A lifting boom hangs on a cross pin that lies just above its flat top face, and a pair of these parts joins the pin's tube to the boom. With the pin's axis as datum, the boom's face is 21 mm below and the tube is 42 mm in outside diameter, so it touches the boom. The parts stand 38 mm to either side of the middle, between column plates whose inner faces are 57 mm out. At full lift each passes 20 kN from tube to boom, nearly parallel to the boom. Ahead of the pin each must also take a 16 mm shackle pin for slinging. The machine works outdoors, and 120 parts are needed a year.

The force runs along the boom, so the part needs a long foot more than height. I give it 196 mm of foot on the boom's face and cut it from 10 mm S355. Less the opening under the tube, 174 x 10 mm remains, which carries 20 kN at about 12 MPa in shear.

Round the tube the plate keeps a 32 mm radius, 10.8 mm of metal outside the 42.4 mm hole. The hole has 0.4 mm of play, so that the tube slides in before welding.

The tube touches the boom, so a plain hole would break through the foot and leave two knife edges that burn away in the weld. A 22 mm wide throat cuts them back to blunt tips about 3 mm high.

The sling hole is 18 mm, 110 mm ahead of the pin, with 11 mm of metal round it. The ear is laser cut and powder coated with the boom.

The part in CadQuery (millimetres):

```python
"""Boom ear."""

import math
import cadquery as cq

WELD_PLAY = 0.4  # of a round piece in the hole that it is welded into
PIVOT_R = 32
LUG_T = 10
BOOM_MID = -101
OUTER = dict(rear=-138, front=1106, width=110, depth=160)
PIVOT_TUBE_D = 42
LIFTING_EYE = (110, 8, 20)
EAR_THROAT = 22  # the ear is open where the pivot tube lies on the boom, so that it ends in blunt tips


def tangent_point(corner, eye, side):
    """Where the line from a corner touches an eye (x, y, r); side is 1 or -1, counterclockwise or clockwise of the corner."""
    x, y, r = eye
    dx, dy = corner[0] - x, corner[1] - y
    angle = math.atan2(dy, dx) + side * math.acos(r / math.hypot(dx, dy))
    return x + r * math.cos(angle), y + r * math.sin(angle)


def top(section):
    return BOOM_MID + section["depth"] / 2


z, (x, high, r) = top(OUTER), LIFTING_EYE
pivot = (0, 0, PIVOT_R)
rear, front = (-58, z), (x + r + 8, z)
step_front, step_rear = (x - 24, z + 16), (42, z + 16)

ear = (
    cq.Workplane("XZ")
    .moveTo(*rear)
    .lineTo(*front)
    .lineTo(*tangent_point(front, LIFTING_EYE, 1))
    .threePointArc((x, high + r), tangent_point(step_front, LIFTING_EYE, -1))
    .lineTo(*step_front)
    .lineTo(*step_rear)
    .lineTo(*tangent_point(step_rear, pivot, 1))
    .threePointArc((0, PIVOT_R), tangent_point(rear, pivot, -1))
    .close()
    .extrude(LUG_T / 2, both=True)
)
ear = ear.cut(cq.Workplane("XZ").circle((PIVOT_TUBE_D + WELD_PLAY) / 2).extrude(LUG_T, both=True))
ear = ear.cut(cq.Workplane("XZ").center(0, z).rect(EAR_THROAT, PIVOT_TUBE_D).extrude(LUG_T, both=True))
ear = ear.cut(cq.Workplane("XZ").center(x, high).circle(18 / 2).extrude(LUG_T, both=True))

result = ear
```
